A floor-standing machine cabinet needs cross members between its two long rails, some under the steel deck and some at floor level. The rails are 40 mm square with 8.2 mm slots, their inner faces are 980 mm apart, and a 7.5 mm hole through each rail lets a key reach a fastener at the joint. An upper member carries about 412 N of deck and machinery, spread along its length, flush with the rails' tops. Floor sheet, switchgear plate and cable hanger must fix to these members with M6 screws at places settled during assembly. The cabinet stands in a dry workshop; 72 members are needed a year.

The member has to span 980 mm, stay flush with 40 mm rails and take M6 fixings anywhere. Slotted 40 x 40 profile in 6063-T6 does all three, so the only work is to saw it to 980 mm, tap the ends and anodise it.

- **Stiffness:** with a second moment of area of about 126,000 mm⁴, 412 N spread over the span bends it 5 x 412 x 980³ / (384 x 69,000 x 126,000) = 0.6 mm. The stress is about 8 MPa.
- **Joints:** each end has an M12 thread 30 mm deep in the core. A central bolt goes in there, its head slides along the rail's slot, and a key through the rail tightens it. No bracket takes up room under the deck.
- **No cross holes:** nothing butts onto this member, and nuts in its slots hold whatever hangs from it. One piece therefore fits every position, either way round.

CAD program (FreeCAD, mm):

```python
"""Bearer, drawn standing on one end, its length along Z; in the cabinet it lies level, with any of its four sides up."""

import FreeCAD as App
import Part
from FreeCAD import Vector

Z = Vector(0, 0, 1)
ORIGIN = Vector(0, 0, 0)
TAP_DRILL = {3: 2.5, 4: 3.3, 5: 4.2, 6: 5, 8: 6.8, 12: 10.2}
WIDTH = 1060
BAR, SLOT, LIP, CORNER_CORES, END_THREAD = 40, 8.2, 4.5, 31, 30
HALF = BAR / 2
END_RAIL = WIDTH - 2 * BAR


def frame_bar(length):
    bar = Part.makeBox(BAR, BAR, length, Vector(-HALF, -HALF, 0))
    bar = bar.makeFillet(2, [e for e in bar.Edges if e.BoundBox.ZLength > length / 2])

    points = [(HALF, SLOT / 2), (HALF - LIP, SLOT / 2), (HALF - LIP, 10), (11.8, 10), (7.8, 6), (7.8, -6), (11.8, -10), (HALF - LIP, -10),
              (HALF - LIP, -SLOT / 2), (HALF, -SLOT / 2)]
    outline = Part.makePolygon([Vector(x, y, 0) for x, y in points + points[:1]])
    slot = Part.Face(outline).extrude(Z * length)
    for angle in (0, 90, 180, 270):
        bar = bar.cut(slot.rotated(ORIGIN, Z, angle))

    bar = bar.cut(Part.makeCylinder(TAP_DRILL[12] / 2, length))
    for x in (-CORNER_CORES / 2, CORNER_CORES / 2):
        for y in (-CORNER_CORES / 2, CORNER_CORES / 2):
            bar = bar.cut(Part.makeCylinder(TAP_DRILL[5] / 2, length, Vector(x, y, 0)))
    return bar


length = END_RAIL

member = frame_bar(length)
for z in (0, length - END_THREAD):
    member = member.cut(Part.makeCylinder(12 / 2, END_THREAD, Vector(0, 0, z)))

result = member
Part.show(result)
```
